Tools bolt to the end of a robot's wrist through this part, and they must fit grippers that centre on the pilot of ISO 9409-1-100-6-M8: a 63 mm pilot, six M8 threads on 100 mm and an 8 mm pin. Distances count outward from the end face of the wrist's rotating output. The output is 90 mm across and stands 10 mm out of its fixed case, which is 120 across. It has eleven M6 threads on a 76 mm circle at 30° steps, with a 6 mm pin hole at the twelfth place. The tool's face lies at 15 mm. The joint carries 50 kg and turns the tool with up to 492 N m. The yearly number is 40.

Tools may be changed later, so the M8 threads go into C45 steel, not aluminium. The part is round and is turned; its holes are drilled and tapped on the mill.

A recess 8 mm deep fits over the 90 mm output with 0.04 play and centres the flange. Its rim ends 2 mm short of the fixed case. Eleven M6 screws clamp 8 mm of steel. At about 15 kN each, with class 12.9 screws, friction holds 11 × 15,000 × 0.12 × 0.038 = 750 N m, above the 492 asked. The pin only clocks the joint.

The screw heads sink 7 mm, so they stay 1 mm below the tool's face. The pilot is 6 mm deep. The M8 threads are 12 deep and sit outside the recess, where the flange is 23 thick. A 30 mm hole opens the middle, and the surface is blackened.

CAD program (CadQuery, mm):

```python
"""Tool flange. Here z counts outward from the wrist's centre: the output's end face lies at z = 160, the tool's face at 175."""

import math
import cadquery as cq

FLANGE_OUT = 175
LEAD = 0.5  # lead-in of bores and shaft ends
SLIP = 0.04
PITCHES = {3: 0.5, 4: 0.7, 5: 0.8, 6: 1, 8: 1.25, 10: 1.5, 12: 1.75, 16: 2, 20: 2.5, 22: 1.5}
CLEARANCES = {3: 3.4, 4: 4.5, 5: 5.5, 6: 6.6, 8: 9, 10: 11, 12: 13.5, 16: 17.5, 20: 24}
COUNTERBORES = {3: 6.5, 4: 8, 5: 10, 6: 11, 8: 15, 10: 18, 12: 20, 16: 26, 20: 44}
DOWELS = {6: 14, 8: 18, 10: 22, 20: 60}  # length by diameter, as in ISO 2338
ZERO_MARK = (4, 1)  # diameter and depth of the two dimples that line up when a joint stands at 0
J6_CARRIER = (90, 107, 160, 76)  # diameter, faces, bolt circle
TOOL_FLANGE = (120, 152, 63, 100)  # ISO 9409-1-100-6-M8: diameter, back, pilot, bolt circle
ADAPTER = (118, 10)


def polar(radius, degrees):
    return radius * math.cos(math.radians(degrees)), radius * math.sin(math.radians(degrees))


def turned(profile):
    return cq.Workplane("XZ").polyline(profile).close().revolve(360, (0, 0, 0), (0, 1, 0))


def drilled(places, d, depth, tap=0, thread=0.0):
    """Drills with pointed ends, sunk into a face at its places; tapped to the depth "thread" if they have a tap."""
    mouth = [(tap / 2, 0), (tap / 2, -thread), (d / 2, -thread)] if tap else [(d / 2, 0)]
    drill = turned([(0, 0), *mouth, (d / 2, -depth), (0, -depth - 0.3 * d)]).val()
    return places.eachpoint(lambda place: drill.moved(place), True)


outside, back = TOOL_FLANGE[0] / 2, TOOL_FLANGE[1]
pilot, floor = TOOL_FLANGE[2] / 2, FLANGE_OUT - 6
bore, seat = 30 / 2, J6_CARRIER[2]
recess = (J6_CARRIER[0] + SLIP) / 2

# A turned profile with a chamfer on each outside corner
TOOL_FLANGE_PROFILE = [
    (outside - LEAD, back),
    (outside, back + LEAD),
    (outside, FLANGE_OUT - LEAD),
    (outside - LEAD, FLANGE_OUT),
    (pilot + LEAD, FLANGE_OUT),
    (pilot, FLANGE_OUT - LEAD),
    (pilot, floor),
    (bore + LEAD, floor),
    (bore, floor - LEAD),
    (bore, seat + LEAD),
    (bore + LEAD, seat),
    (recess, seat),
    (recess, back + LEAD),
    (recess + LEAD, back),
]

face = cq.Workplane("XY", origin=(0, 0, FLANGE_OUT))

# M6 screws into the carrier; the dowel takes the place of the first
piece = (
    turned(TOOL_FLANGE_PROFILE)
    .copyWorkplane(face)
    .polarArray(J6_CARRIER[3] / 2, 30, 300, 11)
    .cboreHole(CLEARANCES[6], COUNTERBORES[6], 7)
)

# M8 threads for the adapter's screws, 20 long
pitch = PITCHES[8]
thread = math.ceil(20 - ADAPTER[1] + 1.5 * pitch)
piece = piece.cut(
    drilled(
        face.polarArray(TOOL_FLANGE[3] / 2, 0, 360, 6),
        round(8 - pitch + 0.01, 1),
        thread + 2 * pitch,
        8,
        thread,
    )
)

# Dowels to the tool and to the carrier
tool_dowel = face.pushPoints([polar(TOOL_FLANGE[3] / 2, 30)])
piece = piece.cut(drilled(tool_dowel, 8, DOWELS[8] - 8))
carrier_dowel = cq.Workplane("YX", origin=(J6_CARRIER[3] / 2, 0, J6_CARRIER[2])).pushPoints([(0, 0)])
piece = piece.cut(drilled(carrier_dowel, 6, DOWELS[6] / 2))

zero_mark = cq.Workplane("YZ", origin=(outside, 0, back + 4)).pushPoints([(0, 0)])
piece = piece.cut(drilled(zero_mark, *ZERO_MARK))

result = piece
```
